Two flat infills close the lower half of a green-stained wooden front door.

- The opening in the framing is 300 mm wide and 610 high.
- Edgings on both faces reach 20 mm into the opening. Their inner sides are 26 mm apart.
- A sealing tape, 2.5 mm thick as bought, lies under each edging and seals when squeezed by a fifth.
- The infill stands on blocks 3 mm high, and water must be able to drain all round it.
- A fillet of sealant only 3 mm wide joins its outer face to the edgings and must not be dragged sideways year after year.
- The wood grain must show, upright.
- Rain and sun outside, a heated room inside. 240 a year.

The narrow sealant rules out solid wood: a spruce board 294 mm wide changes by about 3 mm between seasons. Exterior plywood with spruce faces keeps its width and still shows grain under the stain.

Thickness follows from the tapes. Squeezed by a fifth they are 2 mm each, so 22 mm is left of the 26. Spruce plywood is commonly stocked at 21 mm, which would leave each tape its full 2.5 mm and no squeeze at all. The sheet must therefore be ordered at 22 mm, and its thickness measured before it is sawn.

The panel measures 294 x 604 mm. That gives 3 mm of room on every side for the blocks and for drainage, and leaves 17 mm lapped by the edgings.

It is a plain rectangle sawn from the sheet with the face grain upright. There are no grooves or raised edges to expose the inner plies. Stain and varnish go on all over, edges included, since the hidden edges are where water would enter.

CAD program (FreeCAD, mm):

```python
"""Panel. Spruce-faced exterior plywood, which keeps its width, so that the seal round it lasts.
Drawn lying down, about its middle: X is upright in the door and runs along the face grain."""

import FreeCAD as App
import Part
from FreeCAD import Vector

CLEAR_W = 900
OVERLAP = 15
FLOOR_GAP = 12
STILE_W, MUNTIN_W = 115, 100
BOTTOM_RAIL_W = 170
LOCK_RAIL_Z = 792
INFILL_T, INFILL_ROOM = 22, 3  # the panel's thickness, and the drained room round it
EDGE_X = CLEAR_W / 2 + OVERLAP
RAIL_L = 2 * (EDGE_X - STILE_W)
FIELD_W = (RAIL_L - MUNTIN_W) / 2
LOWER_H = LOCK_RAIL_Z - FLOOR_GAP - BOTTOM_RAIL_W
INFILL_W, PANEL_H = (size - 2 * INFILL_ROOM for size in (FIELD_W, LOWER_H))

result = Part.makeBox(PANEL_H, INFILL_W, INFILL_T, Vector(-PANEL_H / 2, -INFILL_W / 2, -INFILL_T / 2))
Part.show(result)
```
